A camera cradle swings between two side tubes of a drone's gimbal. On the inner side of each tube a plate carries the cradle's axle ahead of the tube's end. One design serves both sides, 1,000 a year.

From the tilt axis, with x forward along the tube:
- The 25 mm tube ends at x = −20. Two clamps grip it at x = −44 and −78; their M3 screws come from the far side, at y = ±15.5.
- The axle runs in a flanged ball bearing, 13 mm outside and 15 over the flange, at the origin. It must be a press fit.
- On one side, two M3 posts for an angle sensor stand at (0, ±13).
- Cradle and camera weigh 1.2 kg. Allow 5 g sideways, 59 N, on a single plate.

Sideways shock decides the section, because it bends the plate across its thickness. At the front clamp the moment is 59 N × 44 mm = 2,600 N mm. The weakest place is 8 mm behind that clamp, where a window leaves two strips 9.9 mm wide. There 1,990 N mm on 13.2 mm³ gives about 150 MPa. In 7075-T6, which yields at 503, 2 mm sheet is enough.

The plate is laser-cut and anodised. It is a frame over the two clamps, with clinch nuts in 4.2 mm holes, and a rounded nose round the axle. The bearing seat is 12.99 mm for the press fit, with 4 mm of metal in front of it. A laser holds about 0.1 mm and this fit allows 0.018, so the seat is cut at 12.7 mm and reamed to 13 N7 after anodising.

The sensor holes are in both copies, so that left and right stay one spare part. A second, round window between clamp and bearing saves a little more weight.

The part in CadQuery (millimetres):

```python
"""Tilt plate."""

import cadquery as cq

PLATE = 2
M3_HOLE = 3.2
NUT_HOLE = 4.2
EYE = 4.8  # radius of a plate round a screw: the edge distance that a clinch nut asks
CLAMP = 15.5  # from a tube's axis to the clamp's screws, and to its faces
SIDE_CLAMPS = (-78, -44)  # from the tilt axis
TILT_SENSOR_POST = 13
BEARING_BOSS, BEARING_SEAT = 10.5, 12.99  # N7


def clamp_holes(*stations):
    """The screws of clamps that stand along x."""
    return [(x, y) for x in stations for y in (-CLAMP, CLAMP)]


TILT_SENSOR_HOLES = [(0, -TILT_SENSOR_POST), (0, TILT_SENSOR_POST)]


def tilt_cheek():
    """The plate's outline and windows: a frame over two clamps, and a nose round the bearing."""
    back, front = SIDE_CLAMPS
    edge = CLAMP + EYE
    window = (
        cq.Sketch()
        .push([((back + front) / 2, 0)])
        .rect(front - back - 2 * EYE, 2 * (CLAMP - EYE))
        .reset()
        .vertices()
        .fillet(EYE)
    )
    return (
        cq.Workplane("XY")
        .polyline([
            (back - EYE, -edge),
            (front + EYE, -edge),
            (BEARING_BOSS, -CLAMP - 1),
            (BEARING_BOSS, CLAMP + 1),
            (front + EYE, edge),
            (back - EYE, edge),
        ])
        .close()
        .extrude(PLATE)
        .edges("|Z and >X").fillet(BEARING_BOSS)
        .edges("|Z and <X").fillet(EYE)
        .faces(">Z").workplane(origin=(0, 0, 0))
        .placeSketch(window).cutThruAll()
        .pushPoints([(front / 2, 0)]).hole(CLAMP)
    )


plate = (
    tilt_cheek()
    .faces(">Z").workplane(origin=(0, 0, 0))
    .pushPoints(clamp_holes(*SIDE_CLAMPS)).hole(NUT_HOLE)
    .pushPoints(TILT_SENSOR_HOLES).hole(M3_HOLE)
    .pushPoints([(0, 0)]).hole(BEARING_SEAT)
)

result = plate
```
